A belt pulley at each end of a telescopic arm's tube turns on this fixed part; 100 are needed a year. Taking positions along its length from the pulley's middle, the tube's outer faces are at -45 and 75 mm, and nothing may stand out of them. The 5 mm walls there have slots 20 mm wide, in which the part slides when the belt is tightened. Two M8 screws from the tube's lid, at -31 and 61 mm, pull on it and take the whole belt load. The pulley is 38 mm wide and holds two ball bearings 6204, bore 20 mm and 14 mm wide, flush with its sides. The belt loads the pulley with up to 6 kN.

The screws carry the load, so this is a beam on two points 92 mm apart. The far screw takes 6 x 31/92 = 2.02 kN and the moment under the far bearing is 2.02 x 49 = 99 N m. On 20 mm diameter that is 126 MPa, which C45 bar takes without hardening, since the part doesn't turn.

It is turned, 120 mm long, flush with both faces of the tube. A 26 mm collar, 5 mm wide, stops one bearing; a circlip in a 1.3 mm groove holds the other side. Between them the seat is 20.01 mm for a light press fit. Both ends are 19.9 mm, so that they slide in the slots; the bearings go on over the longer one.

Two M8 threads go right across, at the screws' places. The bending moment is nil there, so the holes cost no strength.

CAD program (build123d, mm):

```python
"""Pulley axle."""

from build123d import *

STAGE_HALF = 60
PULLEY_Y = -15
PULLEY_W = 38
AXLE_D, AXLE_SCREW = 20, 46
PITCH = {3: 0.5, 4: 0.7, 5: 0.8, 6: 1, 8: 1.25, 10: 1.5, 12: 1.75, 16: 2, 20: 2.5}
LEAD_IN = 0.5
DOWN = (Align.CENTER, Align.CENTER, Align.MAX)
WAYS = {"+X": (1, 0, 0), "-X": (-1, 0, 0), "+Y": (0, 1, 0), "-Y": (0, -1, 0), "+Z": (0, 0, 1), "-Z": (0, 0, -1)}
CUT = Mode.SUBTRACT


def spot(point, out, across=None):
    """A place whose z axis points out of a face."""
    return Location(Plane(point, x_dir=WAYS.get(across), z_dir=WAYS.get(out, out)))


def on(face, level, points, across=None):
    """Places on a face at that level; each point gives the other two coordinates, in the order x, y, z."""
    k = "XYZ".index(face[1])
    return [spot((*p[:k], level, *p[k:]), face, across or ("+Y" if k == 0 else "+X")) for p in points]


def grid(first, second):
    return [(a, b) for a in first for b in second]


def pair(half, middle=0):
    return (middle - half, middle + half)


def figure(corners):
    """A flat outline; a corner's third number is its radius."""
    with BuildSketch() as sketch:
        Polygon(*[c[:2] for c in corners], align=None)
        for u, v, r in [c for c in corners if len(c) > 2 and c[2]]:
            fillet(sketch.vertices().sort_by_distance((u, v, 0))[0], r)
    return sketch.sketch


def turned(profile):
    """Revolves corners, given as diameter and height, about z."""
    revolve(Plane.XZ * figure([(d / 2, *rest) for d, *rest in profile]), Axis.Z)


def hole(spots, d, depth, thread=0, pitch=0, sink=0, kind="drill"):
    """Holes into a face: drilled, flat-bottomed or to a fit; tapped to the depth thread; countersunk to the diameter sink."""
    with Locations(spots):
        Cylinder((d - pitch) / 2, depth, align=DOWN, mode=CUT)
        if thread:
            Cylinder(d / 2, thread, align=DOWN, mode=CUT)
        if sink:
            Cone(d / 2, sink / 2, (sink - d) / 2, align=DOWN, mode=CUT)


def tap_through(spots, m, wall, pitch=0):
    hole(spots, m, wall, wall, pitch or PITCH[m])


AXLE_ENDS, AXLE_COLLAR, AXLE_GROOVE = pair(STAGE_HALF, -PULLEY_Y), (-PULLEY_W / 2 - 5, -PULLEY_W / 2), (PULLEY_W / 2, PULLEY_W / 2 + 1.3)
AXLE_PROFILE = [(AXLE_D - 1.1, AXLE_ENDS[0]), (AXLE_D - 0.1, AXLE_ENDS[0] + LEAD_IN), (AXLE_D - 0.1, AXLE_COLLAR[0]), (26, AXLE_COLLAR[0]), (26, AXLE_COLLAR[1]),
                (AXLE_D + 0.01, AXLE_COLLAR[1]), (AXLE_D + 0.01, AXLE_GROOVE[0]),  # k5 for two bearings 6204
                (19, AXLE_GROOVE[0]), (19, AXLE_GROOVE[1]),  # groove for a circlip DIN 471
                (AXLE_D - 0.1, AXLE_GROOVE[1]), (AXLE_D - 0.1, AXLE_ENDS[1] - LEAD_IN), (AXLE_D - 1.1, AXLE_ENDS[1])]

with BuildPart() as axle:
    turned([(0, AXLE_ENDS[0]), *AXLE_PROFILE, (0, AXLE_ENDS[1])])
    tap_through(on("+X", AXLE_D / 2, grid([0], pair(AXLE_SCREW, -PULLEY_Y))), 8, AXLE_D)

result = axle.part
```
